In a van's oil-filled reducer, a motor pinion must drive a second shaft at a third of its speed, with up to 285 N m on that shaft. The pinion has 19 right-handed helical teeth of normal module 2, a 13° helix and a length of 26 mm; the axes are 78.0 mm apart. The driven gear sits on a 30.05 mm seat against a shoulder, with 34 mm of length before the case wall. A parallel key, 8 mm wide and 22 mm long, stands 3 mm proud of a 30 mm shaft. Another body, 50 mm in radius, turns about an axis 120 mm from this shaft. Eight hundred gears a year, for the life of the van.

Three times 19 gives 57 teeth, left-handed to mesh. The tip circle is 121 mm across and clears the neighbouring body by 9.5 mm.

The tooth force is 285 N m / 58.5 mm = 4.9 kN. On a 24 mm face of module 2 that is about 100 N/mm², a load for hardened teeth, so I take 16MnCr5, hob it and case-harden it. The face is 2 mm narrower than the pinion, so the mesh stays full if the shafts sit slightly off.

The 30 mm bore is ground after hardening and pressed on with 0.05 mm of interference. At about 160 MPa and a friction of 0.12 the fit alone carries some 550 N m. The broached keyway, cut to 18.3 mm from the axis, is the second safeguard. Chamfers of 1 mm at both ends of the bore lead the shaft in.

The part in build123d (millimetres):

```python
"""Lay wheel, about its shaft's axis; the end that meets the shoulder is at z = 14."""

import math
from build123d import *

def sin(degrees):
    return math.sin(math.radians(degrees))


def cos(degrees):
    return math.cos(math.radians(degrees))


def tan(degrees):
    return math.tan(math.radians(degrees))


HELIX, BACKLASH = 13, 0.15
FIRST_MODULE = 2
WHEEL_TEETH = 57
FIRST_Z = (14, 38)
WHEEL_BORE = 30
KEY = (8, 7, 22)
KEYWAY_TO = 18.3
ADD = Mode.ADD
CUT = Mode.SUBTRACT


def centred(length):
    return (-length / 2, length / 2)


def block(xs, ys, zs, mode=ADD):
    """A box between three pairs of coordinates."""
    with Locations(Pos(*(sum(pair) / 2 for pair in (xs, ys, zs)))):
        Box(*(abs(b - a) for a, b in (xs, ys, zs)), mode=mode)


def polygon(points, r=0, plane=Plane.XY):
    with BuildSketch(plane) as outline:
        Polygon(*points, align=None)
        if r:
            fillet(outline.vertices(), r)
    return outline.sketch


def turn(profile, mode=ADD):
    """Revolves (radius, z) points about z."""
    revolve(polygon(profile, plane=Plane.XZ), Axis.Z, mode=mode)


def helical_teeth(module, count, span, hand):
    """Involute teeth of 20 degrees, with a tooth on +x in the middle of the face; hand 1 is right-handed."""
    pitch, pressure = module * count / 2 / cos(HELIX), math.atan(tan(20) / cos(HELIX))
    base, tip, root = pitch * math.cos(pressure), pitch + module, pitch - 1.25 * module
    involute = lambda r: math.tan(a := math.acos(min(base / r, 1))) - a
    half = lambda r: math.degrees(math.pi / 2 / count - BACKLASH / 2 / pitch + involute(pitch) - involute(r))
    twist = hand * math.degrees((span[1] - span[0]) * tan(HELIX) / pitch)
    at = lambda r, angle: (r * cos(angle - twist / 2), r * sin(angle - twist / 2))
    radii = [root + (tip - root) * k / 4 for k in range(5)]
    with BuildSketch(Plane.XY.offset(span[0])) as outline:
        with BuildLine():
            for k in range(count):
                middle, following = 360 * k / count, 360 * (k + 1) / count
                Spline(*(at(r, middle - half(r)) for r in radii))
                Line(at(tip, middle - half(tip)), at(tip, middle + half(tip)))
                Spline(*(at(r, middle + half(r)) for r in reversed(radii)))
                Line(at(root, middle + half(root)), at(root, following - half(root)))
        make_face()
    add(Solid.extrude_linear_with_rotation(outline.sketch.face(), (0, 0, span[0]), (0, 0, span[1] - span[0]), twist))


WHEEL_HOLLOW = [(WHEEL_BORE / 2 + 1, FIRST_Z[0]), (WHEEL_BORE / 2, FIRST_Z[0] + 1), (WHEEL_BORE / 2, FIRST_Z[1] - 1), (WHEEL_BORE / 2 + 1, FIRST_Z[1])]


def bore(profile):
    turn([(0, profile[0][1]), *profile, (0, profile[-1][1])], CUT)


with BuildPart() as wheel:
    helical_teeth(FIRST_MODULE, WHEEL_TEETH, FIRST_Z, -1)
    bore(WHEEL_HOLLOW)
    block((0, KEYWAY_TO), centred(KEY[0]), FIRST_Z, CUT)

result = wheel.part
```
